- Holds one trunnion of a hydraulic cylinder that turns a robot's leg block. Two brackets hold each cylinder, one above and one below.
- Datum: the trunnion axis.
- Trunnion stub: 12 mm in diameter, 11 mm long, running in a PTFE-lined bush of 14 mm outside diameter and 10 mm length.
- The cylinder's cap between the brackets is 45 mm square.
- Carried by a flat side plate whose face is 41 mm from the trunnion axis and parallel to it.
- Load: the cylinder pushes and pulls 4.2 kN, square to that face. It swings about 2° as the leg turns.
- The bracket is slid over the stub before the side plate is closed.
- 4 a year.

Each bracket takes half the thrust, 2.1 kN, almost straight into the side plate. There is hardly any bending, so a flat tongue standing on edge is enough.

It is laser-cut from 12 mm 7075-T6, which holds the 10 mm bush over its full length. Round the 14 mm bore the head has a radius of 16 mm. That leaves 9 mm on each side, and 2,100 / (2 × 9 × 12) is about 10 MPa.

From the head the outline widens to 44 mm at the foot. This makes room for two M6 threads in the end face, 26 mm apart, which carry about 1 kN each when the cylinder pulls. When it pushes, the foot bears on the plate. The foot's edge is milled first and the bush bore is then finished from it, so the trunnion axis comes out parallel to the side plate.

The part in CadQuery (millimetres):

```python
"""Waist bracket."""

from math import acos, atan2, cos, hypot, sin
import cadquery as cq

PITCH = {3: 0.5, 4: 0.7, 5: 0.8, 6: 1, 8: 1.25, 10: 1, 12: 1.75, 14: 1, 25: 1}  # M10, M14 and M25 are fine threads
TAP_DEPTH = {3: 9, 4: 12, 5: 13, 6: 15, 8: 20, 10: 10, 12: 22}
PLATE = 10
THICK = 12
GAP = 3
LEG_OUT = 260
THIGH_W = 165
THIGH_X = LEG_OUT - THIGH_W / 2
BLOCK_W = THIGH_W + 2 * (GAP + PLATE)
LINER_D = 14
BLOCK_OUT = THIGH_X + BLOCK_W / 2
WAIST_RAM_X = 222
BRACKET_W = 44
BRACKET_SCREW = 13
EYE_R = 16


def tapped(size):
    """Blind tapped hole from the origin along -X; the drill runs three pitches past the thread."""
    depth, core = TAP_DEPTH[size], round(size - PITCH[size] + 0.01, 1)
    floor = depth + 3 * PITCH[size]
    return (
        cq.Workplane("XY")
        .polyline([
            (0, 0),
            (0, size / 2),
            (-depth, size / 2),
            (-depth, core / 2),
            (-floor, core / 2),
            (-floor - 0.3 * core, 0),
        ])
        .close()
        .revolve(360, (0, 0), (1, 0))
    )


reach = BLOCK_OUT - PLATE - WAIST_RAM_X

# the sides run from the corners of the wide end tangent to the round eye
angle = atan2(BRACKET_W / 2, reach) + acos(EYE_R / hypot(reach, BRACKET_W / 2))
tx, ty = EYE_R * cos(angle), EYE_R * sin(angle)

result = (
    cq.Workplane("XY")
    .moveTo(reach, -BRACKET_W / 2)
    .lineTo(reach, BRACKET_W / 2)
    .lineTo(tx, ty)
    .threePointArc((-EYE_R, 0), (tx, -ty))
    .close()
    .moveTo(0, 0)
    .circle(LINER_D / 2)
    .extrude(THICK / 2, both=True)
)
for y in (-BRACKET_SCREW, BRACKET_SCREW):
    result = result.cut(tapped(6).translate((reach, y, 0)))
```
